- Carries a spray head at the tip of a drone's boom, in rotor wash, sun and chemicals.
- Datum: end of the boom, on its axis; x outward, z up. The boom is a 20 mm carbon tube with an upright M4 bolt at x = −60.
- The head's vertical axis is at x = 60. A feed ring, 54 mm across, is screwed on from below at z = −45 by three 3.5 mm tapping screws on a 23 mm radius, one of them pointing outward along x. They enter by 8 mm.
- A motor of 36 mm diameter and 38 mm length sits on the same axis and stands 6 mm below that face. Two M3 threads in its top are 9.5 mm to each side, across the boom.
- Its lead, 5 mm thick, leaves sideways toward +y, 22 mm above the face.
- Head: 0.25 kg, shaken at 5 g.
- 240 a year.

At 240 a year, a shape that runs from a tube into an upright cup is cheapest to get by printing without a mould. ASA stands sunlight, and the part carries no liquid, so layer joints need not seal. But aromatic solvents in some concentrates craze it, most of all where screws strain it. Thinning with water is no cure, as the water dries off first and leaves the solvent on the part, and drift can't be rinsed off in flight. So ASA misses the need to stand chemicals, and the holder must be printed in black PA12 instead, which stands these solvents and the sun. Until then, splashes must be rinsed off at once and drift after each flight, and a holder with cracks at its screws replaced.

A sleeve grips the boom over its last 102 mm, and the boom's end butts against a stop. The M4 bolt clamps between flat seats 32 mm apart. From there the body swells smoothly into the cup, which keeps the wash from catching on corners.

The cup has a 36.3 mm bore, 32 mm deep, so the motor's nose stands out by 6 mm. An 8 mm web above takes two M3 screws, reached through 8 mm holes from the top. The wall round the motor is nearly 9 mm thick, enough for three 2.7 mm pilot holes, 10 mm deep. A slot open at the bottom lets the motor slide in with its lead attached.

The model, in build123d:

```python
"""Outer holder. x runs outward along the boom's axis, and the boom ends at x = 790, not at 0."""

import math
from build123d import *

X = Vector(1, 0, 0)
Z = Vector(0, 0, 1)
SIDES = (1, -1)


def polar(radius, angle, centre=(0, 0)):
    return centre[0] + radius * math.cos(math.radians(angle)), centre[1] + radius * math.sin(math.radians(angle))


def circle_of(radius, count, first=0):
    return [polar(radius, first + 360 * k / count) for k in range(count)]


def both_sides(half):
    """The +y half of an outline, followed by its mirror image."""
    return [*half, *((p[0], -p[1], *p[2:]) for p in reversed(half) if p[1])]


CLEAR = {3: 3.4, 4: 4.5, 5: 5.5, 6: 6.6, 8: 9}
TAPPING_PILOT = 2.7
LEAD_IN = 0.5
BOOM_D = 20
BOOM_END = 790
NOZZLES = {"Outer": (850, -45, 730), "Inner": (672, -77, 590)}  # x of the head, z of the cup's rim, x of the bolt
HOLDER_SLEEVE, HOLDER_SPAN = 30, 32
CUP_D, CUP_H, NOZZLE_MOTOR, MOTOR_NOSE, MOTOR_LEAD_Z = 54, 44, (36, 38), 6, 22
NOZZLE_SCREW = 9.5
RING_H = 24
RING_SCREWS, RING_SCREW_L = circle_of(23, 3), 32


def outline(points):
    """A face through (x, y) or (x, y, corner radius)."""
    spots, runs = [Vector(p[0], p[1]) for p in points], []
    for k, p in enumerate(points):
        at = spots[k]
        if len(p) > 2 and p[2]:
            a, b = (spots[k - 1] - at).normalized(), (spots[(k + 1) % len(spots)] - at).normalized()
            half = math.radians(a.get_angle(b)) / 2
            reach = p[2] / math.tan(half)
            runs.append([at + a * reach, at + (a + b).normalized() * (p[2] / math.sin(half) - p[2]), at + b * reach])
        else:
            runs.append([at])
    edges = []
    for run, after in zip(runs, runs[1:] + runs[:1]):
        if len(run) == 3:
            edges.append(Edge.make_three_point_arc(*run))
        if (after[0] - run[-1]).length > 1e-6:
            edges.append(Edge.make_line(run[-1], after[0]))
    face = Face(Wire(edges))
    return face if face.normal_at().Z > 0 else -face


def slab(face, start, end, plane=Plane.XY, mode=Mode.ADD):
    """Extrudes a face that is drawn on XY between two heights over the plane."""
    extrude(plane.offset(start) * face, end - start, dir=plane.z_dir, mode=mode)


def turned(profile, at=Location(), mode=Mode.ADD):
    """Revolves (radius, z) points about z."""
    add(at * Solid.revolve(Plane.XZ * outline(profile), 360, Axis.Z), mode=mode)


def rods(d, length, spots, along=Z, mode=Mode.ADD):
    with Locations(*[Plane(spot, z_dir=along) for spot in spots]):
        Cylinder(d / 2, length, align=(Align.CENTER, Align.CENTER, Align.MIN), mode=mode)


def holes(d, depth, spots, along=-Z):
    rods(d, depth, spots, along, Mode.SUBTRACT)


def seat(d, depth, spot, along=-Z):
    """A bore with a lead-in at its mouth."""
    turned([(0, 0), (d / 2 + LEAD_IN, 0), (d / 2, LEAD_IN), (d / 2, depth), (0, depth)], Plane(spot, z_dir=along).location, Mode.SUBTRACT)


def level(spots, z):
    return [(x, y, z) for x, y in spots]


def tube_profile(d, bore, z0, z1, edge=0):
    r = d / 2
    outer = [(r - edge, z0), (r, z0 + edge), (r, z1 - edge), (r - edge, z1)] if edge else [(r, z0), (r, z1)]
    return [(bore / 2, z0), *outer, (bore / 2, z1)]


def aim(at, along):
    return Plane(at, z_dir=along).location


ACROSS = Plane.YZ  # sections across the boom: y, z
SIDE_ON = Plane.XZ  # side views: x, z, extruded toward -y


def rounded_plan(long, wide, radius):
    return outline([(x, y, radius) for x, y in both_sides([(long / 2, wide / 2), (-long / 2, wide / 2)])])


def bolt_boss(d, span, at, along):
    """Flat seats on both sides of a round fitting, and the hole for a through bolt."""
    rods(2.4 * d, span, [at - along * (span / 2)], along)
    holes(d + 0.3, span, [at - along * (span / 2)], along)


FAIRINGS = {  # x along the boom, z of the middle, half width, half height
    "Outer": [(688, 0, 12.5, 12.5), (725, 0, 14, 14.5), (765, 1, 19, 21), (805, -1, 24, 26), (840, -7, 25, 25), (864, -14, 17, 17), (873, -18, 7, 8)],
    "Inner": [(604, -14, 9, 9), (622, -24, 14, 17), (645, -36, 19, 20), (670, -46, 21, 17), (690, -52, 10, 9)]}
NOZZLE_SEAT = NOZZLE_MOTOR[1] - MOTOR_NOSE + 8  # under the motor's screws
which = "Outer"

head, rim, bolt = NOZZLES[which]
with BuildPart() as holder:
    for x, z, wide, high in FAIRINGS[which]:
        with BuildSketch(ACROSS.offset(x)):
            with Locations((0, z)):
                Ellipse(wide, high + 0.01)
    loft()
    turned([(0, 0), (CUP_D / 2 - 1, 0), (CUP_D / 2, 1), (CUP_D / 2, CUP_H - 16), (CUP_D / 2 - 12, CUP_H), (0, CUP_H)], Pos(head, 0, rim))
    if which == "Inner":
        turned(tube_profile(HOLDER_SLEEVE, 0, bolt - 22, bolt + 40, 2), aim((0, 0, 0), X))
    bolt_boss(4, HOLDER_SPAN, Vector(bolt, 0, 0), Z)
    holes(BOOM_D + 0.3, BOOM_END - 500, [(500, 0, 0)], X)
    seat(NOZZLE_MOTOR[0] + 0.3, NOZZLE_MOTOR[1] - MOTOR_NOSE, (head, 0, rim), Z)
    screws = [(head, j * NOZZLE_SCREW) for j in SIDES]
    holes(CLEAR[3], 100, level(screws, rim), Z)
    holes(8, 100, level(screws, rim + NOZZLE_SEAT), Z)
    holes(TAPPING_PILOT, RING_SCREW_L - RING_H + 2, [(head + x, y, rim) for x, y in RING_SCREWS], Z)
    slab(Pos(head, rim) * rounded_plan(7, 2 * MOTOR_LEAD_Z + 7, 3.5), -CUP_D, 0, SIDE_ON, Mode.SUBTRACT)  # the motor's lead slides up this slot

result = holder.part
```
